The counterbalance spring of an oven door hinge pushes on the rear end of a U-shaped steel channel. A loose plate has to carry its force to the channel's two walls. Heights are from the spring's axis.
- Spring: 15 mm outside, 9.4 mm inside, up to 510 N.
- The walls are 1.5 mm thick and 22 mm apart over their outer faces. Their square ends start 8.5 mm below the axis.
- The channel's top bend begins 9.8 mm above the axis.
- A thin flap, folded down from the top, lies between plate and spring and keeps the plate in place. It can be set for any plate up to 4 mm thick.
- A flat pull rod, 2 mm thick and 8.5 mm high, slides through on the axis.
- The plate goes in from below.
- 20,000 load cycles at 130 °C; 500,000 plates a year.

The plate works as a short beam from wall to wall, weakest where the rod's slot cuts it. Half the force, 255 N, acts about 6.4 mm inside each wall's middle, so the moment is 1630 N mm. Beside the slot 8.9 mm of height is left. At 2.5 mm thickness that gives 1630 / 9.3 = 175 MPa, half the yield of S355. At 1.5 mm it would be about 490 MPa and the plate would bend for good.

It is a flat blank, pierced and cut in one stroke, then tumbled and zinc plated. It is 22 mm wide, to cover the full thickness of both walls, and 17.8 mm high, which leaves 0.5 mm under the bend. The slot is 2.5 x 8.9 mm, so the rod slides without rubbing hard. It has 0.6 mm corner radii, and the outer corners have 1.5 mm.

The model, in FreeCAD:

```python
"""Spring seat, lying flat: y is its height, and the spring's axis is at y = 11.5."""

import FreeCAD as App
import Part
from FreeCAD import Vector

T, BEND_R = 1.5, 1.2
WIDTH = 22
HEIGHT = 24
SEAT_T = 2.5  # the plate between the ends of the walls and the rear flap
STEP_Z = 3
SLIDE_Z = 11.5
ROD_T = 2
ROD_W = 8.5
ROD_SLOT = (ROD_T + 0.5, ROD_W + 0.4, 0.6)  # width, height, corner radius

BEND = BEND_R + T
FLAP_TOP = HEIGHT - BEND - 0.5


def rounded_plate(width, height, radius, y):
    plate = Part.makeBox(width, height, SEAT_T, Vector(-width / 2, y - height / 2, 0))
    corners = [e for e in plate.Edges if e.BoundBox.ZLength > SEAT_T / 2]
    return plate.makeFillet(radius, corners)


slot_w, slot_h, slot_r = ROD_SLOT
slot = rounded_plate(slot_w, slot_h, slot_r, SLIDE_Z)

seat = rounded_plate(WIDTH, FLAP_TOP - STEP_Z, 1.5, (STEP_Z + FLAP_TOP) / 2).cut(slot)

result = seat
Part.show(result)
```
